- Job: holds a palletizing robot's cable inlet box on the floor inside its pedestal.
- Datum: the floor and the robot's turning axis; x runs from the axis toward one pedestal foot.
- Foot: 12.7 mm plate. Its square corner, rounded 10 mm, points at the axis with its tip at x = 500 mm. The tray is tied to this foot only.
- Pedestal rails cross above the outer end, their undersides 12.7 mm above the floor.
- Box: 3.8 kg, from x = -45 to 480 and 80 wide, with lugs out to y = ±55. M6 screws at x = 0 and 380, y = ±47.
- Earth terminal: M6 at x = 40, y = 48.
- Loads: plugging by hand, and the pull of a cable trunk that twists above the axis.
- Dusty floor, indoors. 300 a year.

The box has to stay under the turning axis, and the only thing to hold on to is a foot half a metre away. A flat strip on the floor does it: laser-cut S235, 590 mm long and 112 wide.

I take 12.7 mm plate, the foot's own thickness. It fills the 12.7 mm under the rails with no gap to spare, and lies level with the foot for welding. The end has a 90 degree notch that fits the foot's corner. Its two flanks give about 55 mm of weld each and set the tray's direction without a jig. The outer 33 mm of each flank lie under a rail, so the tray is welded to the foot before the rails go on, and the beads are ground flush there.

The screws cannot have nuts, since the tray lies on the floor. All five holes are tapped M6 through the plate, which gives two diameters of thread. The strip runs 5 mm past the box at the axis end, so the box is carried over its whole length.

The model, in FreeCAD:

```python
"""Connector tray. It lies on the floor, and its notch is welded to the corner of a foot."""

import math
import FreeCAD as App
import Part
from FreeCAD import Vector


def cos(angle):
    return math.cos(math.radians(angle))


PLATE_13 = 12.7
PEDESTAL = 920
TUBE = 82.55
POST_AT = (PEDESTAL - TUBE) / 2
FOOT_IN = -65
FOOT_R = 10
TRAY_HALF = 56
TRAY_LAP = 40
TRAY_SCREWS = [(x, y) for x in (0, 380) for y in (-47, 47)]
TRAY_EARTH = (40, 48)  # the pedestal's own earth screw
PLUG_BOX = (-45, 480)
Z = Vector(0, 0, 1)


def level(points, z):
    return [Vector(x, y, z) for x, y in points]


def holes(shape, points, way, d, depth):
    """Plain or tapped holes, from the points into the work."""
    return shape.cut([Part.makeCylinder(d / 2, depth, p, way) for p in points])


def outline(*points):
    """A polygon; a third number rounds that corner."""
    flat = level([p[:2] for p in points], 0)
    corners = []
    for i, p in enumerate(flat):
        if len(points[i]) == 2:
            corners.append([p])
            continue
        r = points[i][2]
        back = (flat[i - 1] - p).normalize()
        ahead = (flat[(i + 1) % len(flat)] - p).normalize()
        angle = back.getAngle(ahead) / 2
        start = p + back * (r / math.tan(angle))
        middle = p + (back + ahead).normalize() * (r / math.sin(angle) - r)
        end = p + ahead * (r / math.tan(angle))
        corners.append([start, middle, end])
    edges = []
    for a, b in zip(corners, corners[1:] + corners[:1]):
        if len(a) == 3:
            edges.append(Part.Arc(*a).toShape())
        edges.append(Part.LineSegment(a[-1], b[0]).toShape())
    return Part.Face(Part.Wire(edges))


corner, half = (POST_AT + FOOT_IN) / cos(45), TRAY_HALF
side = [(PLUG_BOX[0] - 5, half, FOOT_R), (corner + TRAY_LAP, half), (corner + TRAY_LAP, TRAY_LAP)]
piece = outline(*[(x, -y, *r) for x, y, *r in side], (corner, 0, FOOT_R), *side[::-1]).extrude(Z * PLATE_13)
piece = holes(piece, level([*TRAY_SCREWS, TRAY_EARTH], PLATE_13), -Z, 6, PLATE_13)

result = piece
Part.show(result)
```
